This part joins a drone motor's stator and bearings to the pod below. Heights are from the module's foot, on the rotor axis.

- Pod: seat at z 28, four M4 screws from below on a 32 circle at 45 degrees, tips at z 33.7. Their bosses leave a circle of 20.3 for centring.
- Laminations: bore 41, stack from z 35.4 to 44.5, with a tab 4 wide and 1.2 deep. Windings start at radius 22.9.
- Bearings: two 6 x 15 x 5, at z 28 to 33 and 40 to 45. A 0.9 high wave washer preloads the upper outer ring from below. A 12.4 spacer turns between them.
- A plug at y -21.5 is held down at z 28 by this part's edge, at radius 18.8 to 20.

Lift is 62 N upward, through the lower bearing; torque peaks at 1.63 N m. Cooling air must rise through it to the windings. The motor is open to rain. Make 4,000 a year.

Bearing seats and stator seat must run true to each other, so I turn them from 6061-T6 bar and anodise the part against rain.

The lower seat is 14.994, a light press, and ends at a shoulder at z 33: lift pushes the bearing against metal. Aluminium outgrows the steel ring, and the 0.006 of press is gone when both are about 30 K warmer, so this ring goes in with retaining compound. The upper seat is 15.02, so that ring slides on its wave washer. The 13 bore between them clears the spacer. The bearing tube's wall is 2.

Four milled windows let the air through. The spokes between them, 7.4 wide and 6 high, lie at 45 degrees and carry the M4 threads. A 20 mm spigot centres the base between the pod's bosses.

The laminations slide on a 40.96 seat and rest on a 43.2 ledge. A 4.2 keyway takes their tab; at 1.63 N m it holds 80 N. Below, the edge of the 40 mm skirt holds the plug down.

CAD program (build123d, mm):

```python
"""Stator base."""

import math
from build123d import *

STATOR_BORE = 41
SHEET_T, SHEETS, STATOR_Z = 0.35, 26, 35.4
KEY_W = 4
STACK = SHEETS * SHEET_T
BASE_Z, BASE_TOP, SPOKE_TOP = 28, 44.5, 34
MOTOR_PCD = 32
SPIGOT_D, SPIGOT_H, SKIRT_D, LEDGE_D, LEDGE_T = 20, 1.5, 40, 43.2, 1.2
HOUSING_D, RIM_BORE, SPOKE_W, SHOULDER_D = 19, 38, 7.4, 13
MOTOR_SCREWS = [(MOTOR_PCD / 2 * math.cos(math.radians(a)), MOTOR_PCD / 2 * math.sin(math.radians(a))) for a in range(45, 360, 90)]
BEARING_D = 15
BEARING_W = 5
WAVE_H = 0.9
BEARING_PRESS, BEARING_SLIP = 0.006, 0.02  # the lower outer ring is fast, and the upper one slides
CAP_Z = 45
POCKET_R = 3.1


def tan(degrees):
    return math.tan(math.radians(degrees))


def level(z):
    return Plane.XY.offset(z)


def sector(r0, r1, count, web):
    """One of count openings between two radii, about the x axis, with webs between them and milled corners."""
    half = 180 / count
    with BuildSketch() as opening:
        Circle(r1)
        Circle(r0, mode=Mode.SUBTRACT)
        apex = web / 2 / math.sin(math.radians(half))
        Polygon((apex, 0), (apex + r1, -r1 * tan(half)), (apex + r1, r1 * tan(half)), align=None, mode=Mode.INTERSECT)
        fillet([v for v in opening.vertices() if abs(v.Y) > 0.1], POCKET_R)
    return opening.sketch


def base_window():
    return sector(SPIGOT_D / 2 + 0.1, RIM_BORE / 2 - 0.2, 4, SPOKE_W)


def base_profile():
    """The base's half section, as (radius, z), from its lower mouth round the outside and back through the bore."""
    foot, seat, c = BASE_Z - SPIGOT_H, STATOR_BORE / 2 - 0.02, 0.3
    outside = [(SPIGOT_D / 2 - c, foot), (SPIGOT_D / 2, foot + c), (SPIGOT_D / 2, BASE_Z), (SKIRT_D / 2, BASE_Z), (SKIRT_D / 2, STATOR_Z - LEDGE_T), (LEDGE_D / 2, STATOR_Z - LEDGE_T),
               (LEDGE_D / 2, STATOR_Z), (seat, STATOR_Z), (seat, BASE_TOP - c), (seat - c, BASE_TOP)]
    loose, tight, upper, lower = (BEARING_D + BEARING_SLIP) / 2, (BEARING_D - BEARING_PRESS) / 2, CAP_Z - BEARING_W - WAVE_H, BASE_Z + BEARING_W
    inside = [(loose + c, BASE_TOP), (loose, BASE_TOP - c), (loose, upper), (SHOULDER_D / 2, upper), (SHOULDER_D / 2, lower), (tight, lower), (tight, foot + c), (tight + c, foot)]
    return outside, inside


outside, inside = base_profile()
with BuildPart() as base:
    with BuildSketch(Plane.XZ):
        Polygon(*outside, *inside, align=None)
    revolve()
    with BuildSketch(level(SPOKE_TOP)):
        Circle(RIM_BORE / 2)
        Circle(HOUSING_D / 2, mode=Mode.SUBTRACT)
    extrude(amount=BASE_TOP - SPOKE_TOP, mode=Mode.SUBTRACT)
    with BuildSketch(level(SPOKE_TOP)):
        with PolarLocations(0, 4):
            add(base_window())
    extrude(amount=BASE_Z - SPIGOT_H - SPOKE_TOP, mode=Mode.SUBTRACT)
    with Locations(*MOTOR_SCREWS):
        Hole(2)
    # keyway for the laminations' tab
    with BuildSketch(level(STATOR_Z)):
        with Locations((STATOR_BORE / 2, 0)):
            Rectangle(6, KEY_W + 0.2)
    extrude(amount=STACK + 1, mode=Mode.SUBTRACT)

result = base.part
```
